We need the upper plate of the sandwich that grips a racing quadcopter's four arms; 400 a year. Datum: body centre, +y to the rear.

The arms, 10 mm wide, lie under it at 24° (front) and 27° (rear) to the cross axis. M3 screws come up from below. Those at (±15.25, ±35.5) go on into posts. Those at (±24.4, −39.6) and (±24.2, 40.0) end here and need a thread.

Two circuit boards stand on top, on M3 screws 30.5 × 30.5 mm apart. A 22 × 15 mm heat pad in the middle brings in up to 13 W. At y = 41 a 10 mm capacitor lies on the centreline with a 3.5 mm lead on each side; all three must be tied down.

A crash puts 100 N up or down on an arm, 108 mm out from its post screw. Every gram counts.

The plate must clamp, carry heat and stay light, so it is 2 mm 7075-T6, drilled and routed flat.

Two millimetres would give an M3 screw only four turns of thread. The outer holes are therefore 4.2 mm, for knurled press nuts whose flanges bear on top as the screws pull down. A lobe follows each arm and ends 4.8 mm beyond its nut's centre. Between the lobes the plate narrows to 38 mm, which leaves about 2 mm of metal outside the board screws' holes.

Two openings of 13 × 15 mm save mass and let air reach the board above. They start 10 mm from the centre, so the heat pad, which ends at 7.5 mm, lies wholly on metal.

Two 3.2 mm holes at (±8.6, 41) take a cable tie close outside the two leads.

The part in CadQuery (millimetres):

```python
"""Clamp plate."""

from math import cos, radians, sin, tan
import cadquery as cq

PLATE_T = 2
SWEEPS = {-1: 24, 1: 27}  # front and rear arms, from the cross axis; each runs through its corner post
POST_X = 15.25
POST_Y = 35.5
NUT_STEP = 10  # from the post out along the arm to the press nut
NUT_HOLE = 4.2
M3_HOLE = 3.2
LOBE_R, WAIST, BOTTOM_L = 4.8, 19, 90
STACK = 30.5  # standard flight stack, 30.5 x 30.5, M3
RELIEF_X, RELIEF_Y = 8.6, 41  # two holes for the tie round power leads and capacitor
ROTORS = [("front left", 1, -1, 229, 150), ("front right", -1, -1, 330, 277), ("rear right", -1, 1, 277, 60), ("rear left", 1, 1, 207, 230)]


def corners(x, y):
    return [(sx * x, sy * y) for _, sx, sy, _, _ in ROTORS]


def on_arm(sx, sy, along, across=0):
    """A place in the frame, so far out from an arm's post and so far from its middle line, away from the waist."""
    c, s = cos(radians(SWEEPS[sy])), sin(radians(SWEEPS[sy]))
    return sx * (POST_X + along * c - across * s), sy * (POST_Y + along * s + across * c)


NUTS = [on_arm(sx, sy, NUT_STEP) for _, sx, sy, _, _ in ROTORS]


def both_sides(half):
    """A closed list of corners (x, y, radius) from those of its +x half."""
    return half + [(-x, y, r) for x, y, r in half[::-1] if x]


def outline(points):
    """A closed wire of straight edges, each corner (x, y, radius) rounded."""
    spots, ends = [cq.Vector(x, y) for x, y, _ in points], []
    for k, (p, (_, _, r)) in enumerate(zip(spots, points)):
        a, b = (spots[k - 1] - p).normalized(), (spots[(k + 1) % len(spots)] - p).normalized()
        half = a.getAngle(b) / 2
        ends.append((p + a * (r / tan(half)), p + (a + b).normalized() * (r / sin(half) - r), p + b * (r / tan(half))))
    a, m, b = ends[0]
    wire = cq.Workplane("XY").moveTo(a.x, a.y).threePointArc(m, b)
    for a, m, b in ends[1:]:
        wire = wire.lineTo(a.x, a.y).threePointArc(m, b)
    return wire.close()


SQUARE_END = [(11, BOTTOM_L / 2, 4), (17, 42, 4)]


def lower_outline(front):
    """The plate's outline: a waist, and a lobe along each arm root. front: corners of the edge between the front lobes."""
    def quarter(sy, end):
        lobe = [(*on_arm(1, sy, NUT_STEP + LOBE_R, across), 4.2) for across in (LOBE_R, -LOBE_R - 0.4)]
        return [(x, sy * y, r) for x, y, r in end] + lobe + [(WAIST, sy * 19, 12)]
    return outline(both_sides(quarter(1, SQUARE_END) + quarter(-1, front)[::-1]))


# lightening, and air for the speed controller
windows = (
    cq.Workplane("XY")
    .pushPoints([(0, 17.5), (0, -17.5)])
    .rect(13, 15)
    .extrude(PLATE_T)
    .edges("|Z")
    .fillet(4)
)

plate = (
    lower_outline([(0, 38, 20), (11, 41.5, 6), (18, 41.8, 8)])
    .extrude(PLATE_T)
    .cut(windows)
    .faces(">Z")
    .workplane(origin=(0, 0, 0))
    .pushPoints([*corners(POST_X, POST_Y), *corners(STACK / 2, STACK / 2), (RELIEF_X, RELIEF_Y), (-RELIEF_X, RELIEF_Y)])
    .hole(M3_HOLE)
    .pushPoints(NUTS)
    .hole(NUT_HOLE)
)

result = plate
```
